Ten sprockets a year are needed for the tracks of a small seabed crawler, working in sand and salt water. The track has a 24 mm pitch and must move 336 mm per turn. Midway between its hinges each link has a bar for the teeth to push. The bar is 9 mm wide, narrowing to 6.6 mm at its inner face, 4.6 mm inside the hinge line. The window for the teeth is 20.8 mm wide.

Measure from the hub's flange, outward. The hub has a boss 20 mm thick and 11 mm long, and four M3 threads, 6 mm deep, on a 14 mm radius. A clip of 18.5 mm lies behind the boss, up to 12.4 mm. The 12 mm shaft ends at 18 mm. The boss has an open cross hole whose loose pin your part must keep in. Torque reaches 4 N m, a pull of 74 N on the track.

A turn of 336 mm at 24 mm pitch means 14 teeth and a pitch radius of 53.9 mm. I print it flat in PETG, hub face down, so the teeth are loaded along the layers.

It is 20 mm wide, which leaves 0.4 mm a side in the links' window. The gaps follow the bar's taper with 0.2 to 0.3 mm of play, and the tips are rounded and bevelled to find their way in.

The 20.2 mm bore fits over the boss, closes the pin's hole and clears the clip. It then narrows to 12.6 mm round the shaft. M3 x 20 screws sit on seats 14.4 mm up, so they reach 5.6 mm into the flange with their heads sunk.

Seven windows let sand and water through. Two deep grooves in the inner face take out more material. Their roofs slope at 45 degrees and print without support.

The model, in build123d:

```python
"""Sprocket."""

import functools
import math
from build123d import *

HANGING = (Align.CENTER, Align.CENTER, Align.MAX)
CLEAR = 3.4
HEAD_ROOM = 6.5
PLAY = 0.3
TEETH = 14
WHEEL_W, TIP_R, ROOT_R, TIP_BEVEL = 20, 57.5, 47.9, 2.5
TOOTH_GAP = [(ROOT_R, 3.5), (51.5, 5.2), (58, 10.6)]
SPROCKET_WINDOWS, WINDOW_IN, WINDOW_OUT, BOLT_R, BOLT_SEAT = 7, 23, 41, 14, 14.4
SPROCKET_GROOVES = [(26, 9), (36.5, 9)]
GROOVE_DEPTH = 16.5
SHAFT_D = 12
HUB_Y = 144
HUB_T = 6
HUB_BOSS = 20
HUB_L = 17
CLIP_GROOVE_W = 1.15
HUB_PLAY = 0.2
CLIP_Y = HUB_Y + HUB_L + HUB_PLAY


def polar(r, angle, centre=(0, 0)):
    return centre[0] + r * math.cos(math.radians(angle)), centre[1] + r * math.sin(math.radians(angle))


def outline(*points, mode=Mode.ADD):
    return Polygon(*points, align=None, mode=mode)


def holes(places, d, depth, over=0):
    """Holes from `over` above each place to `depth` below it, in the open part."""
    with Locations(*[place * Pos(0, 0, over) for place in places]):
        Cylinder(d / 2, depth + over, align=HANGING, mode=Mode.SUBTRACT)


def turned(*profile):
    """The half section (r, z) of a round piece."""
    with BuildSketch(Plane.XZ) as section:
        outline(*profile)
    return section.sketch


@functools.cache
def toothed_wheel():
    with BuildPart() as wheel:
        with BuildSketch() as teeth:
            Circle(TIP_R, mode=Mode.ADD)
            with PolarLocations(0, TEETH, 180 / TEETH):
                outline(*[(r, -w) for r, w in TOOTH_GAP], *TOOTH_GAP[::-1], mode=Mode.SUBTRACT)
            fillet([v for v in teeth.vertices() if math.hypot(v.X, v.Y) > TIP_R - 0.1 and abs(v.Y) > 0.1], 2.5)
        extrude(amount=WHEEL_W)
        for z, way in ((0, 1), (WHEEL_W, -1)):
            revolve(turned((TIP_R - TIP_BEVEL, z), (TIP_R + 1, z), (TIP_R + 1, z + way * (TIP_BEVEL + 1))), Axis.Z, mode=Mode.SUBTRACT)
    return wheel.part


def gabled(grooves):
    """Grooves in a wheel's inner face, roofed so that they print without support"""
    with BuildSketch(Plane.XZ) as section:
        for r, width in grooves:
            half = width / 2
            outline((r - half, 0), (r + half, 0), (r + half, GROOVE_DEPTH - half), (r, GROOVE_DEPTH), (r - half, GROOVE_DEPTH - half))
    return section.sketch


seat = CLIP_Y + CLIP_GROOVE_W - HUB_Y - HUB_T + PLAY
with BuildPart() as sprocket:
    add(toothed_wheel())
    with BuildSketch() as windows:
        with PolarLocations(0, SPROCKET_WINDOWS):
            outline((WINDOW_IN, -5.5), (WINDOW_OUT, -13.5), (WINDOW_OUT, 13.5), (WINDOW_IN, 5.5))
        fillet(windows.vertices(), 6)
    extrude(amount=WHEEL_W, mode=Mode.SUBTRACT)
    revolve(turned((0, 0), (HUB_BOSS / 2 + 0.7, 0), (HUB_BOSS / 2 + 0.1, 0.6), (HUB_BOSS / 2 + 0.1, seat), (SHAFT_D / 2 + PLAY, seat + 4), (SHAFT_D / 2 + PLAY, WHEEL_W), (0, WHEEL_W)), Axis.Z, mode=Mode.SUBTRACT)
    revolve(gabled(SPROCKET_GROOVES), Axis.Z, mode=Mode.SUBTRACT)
    bolts = [Pos(*polar(BOLT_R, 90 * k), BOLT_SEAT) for k in range(4)]
    holes(bolts, CLEAR, BOLT_SEAT)
    holes(bolts, HEAD_ROOM, 0, WHEEL_W)

result = sprocket.part
```
